Four of these end stops guard the two largest joints of a robot arm, so 1,600 are needed a year. Each lies on a flat bed in a 27 mm wide pocket, stands against a milled abutment, and can be held by one M4 thread in the bed, 7 mm from the abutment; a bought polyurethane pad, 19 mm across and 3 mm thick, is glued to its free end, and must be met 50 mm from the abutment, on two of the stops by a flat steel dog and on the other two by the round end, 12 mm in radius, of a cast boss. It has to bear 13 kN again and again unharmed, but in a full-speed crash it must take 480 J within 25 mm, after which it is replaced.

Bearing 13 kN unharmed and then giving way steadily calls for a tube that folds. I turn a cup from 6063-T6, which is soft enough to fold rather than shatter: 20 mm outside, 2 mm wall, 47 mm long, so that the pad's face comes to 50.

The wall has least to bear on at its chamfered open end, about 84 mm²: 13,000 / 84 = 155 MPa, below the alloy's yield of at least 170 MPa. At the screw hole about 93 mm² is left, for 140 MPa. I estimate the folding force at 25 kN, so 480 J takes 19 mm; this needs a crush test. The 27 mm pocket leaves 3.5 mm on each side for the folds. Under the cup there is no such room: folds there bear on the bed and push the cup up, so the crush test must be made on such a bed, with the screw in, and with both a flat and a round striker.

The open end stands flat on the abutment and takes the blow. The M4 screw passes through a 4.5 mm clearance hole and only keeps the cup in place. A solid 10 mm nose carries the pad. 13 kN over the pad is 46 MPa, which would bend a 4 mm nose across the 16 mm bore to about 1.24 × 46 × (8 / 4)² = 228 MPa, above the alloy's yield of 170 to 215 MPa, and the round boss presses harder still on its middle. At 10 mm the 228 MPa comes down to 36. Even if the boss pressed along a single line across the middle, each half of the wall would push back with 6,500 N about 5.1 mm from that line, for 6,500 × 5.1 / (16 × 10² / 6) = 124 MPa, still below yield; an 8 mm nose would reach 194 MPa. This leaves 37 mm of tube to fold, for the 19 mm that 480 J takes.

The model, in FreeCAD:

```python
"""Buffer. Its open end, at z = 0, stands on the abutment; the bed is on the +X side, at x = 10, and the screw goes in from -X."""

import FreeCAD as App
import Part
from FreeCAD import Vector

CLEARANCE = {3: 3.4, 4: 4.5, 5: 5.5, 6: 6.6, 8: 9, 10: 11, 12: 13.5, 16: 18}

BUFFER_D = 20
BUFFER_WALL = 2
BUFFER_L = 47
BUFFER_NOSE = 10  # bears 13 kN even along a line across its middle
BUFFER_SCREW_Z = 7

BUFFER_R, BUFFER_BORE_R = BUFFER_D / 2, BUFFER_D / 2 - BUFFER_WALL


def make_buffer():
    body = Part.makeCylinder(BUFFER_R, BUFFER_L)
    body = body.makeChamfer(0.3, [e for e in body.Edges if isinstance(e.Curve, Part.Circle)])

    # Bore, with a chamfered mouth
    body = body.cut(Part.makeCylinder(BUFFER_BORE_R, BUFFER_L - BUFFER_NOSE))
    body = body.cut(Part.makeCone(BUFFER_BORE_R + 0.2, BUFFER_BORE_R, 0.2))

    # M4 screw hole through both walls, its head sunk 1 mm into the -X side
    start = Vector(-BUFFER_R - 1, 0, BUFFER_SCREW_Z)
    along = Vector(1, 0, 0)
    body = body.cut(Part.makeCylinder(CLEARANCE[4] / 2, BUFFER_D + 2, start, along))
    return body.cut(Part.makeCylinder(8 / 2, 1 + 1, start, along))


result = make_buffer()
Part.show(result)
```
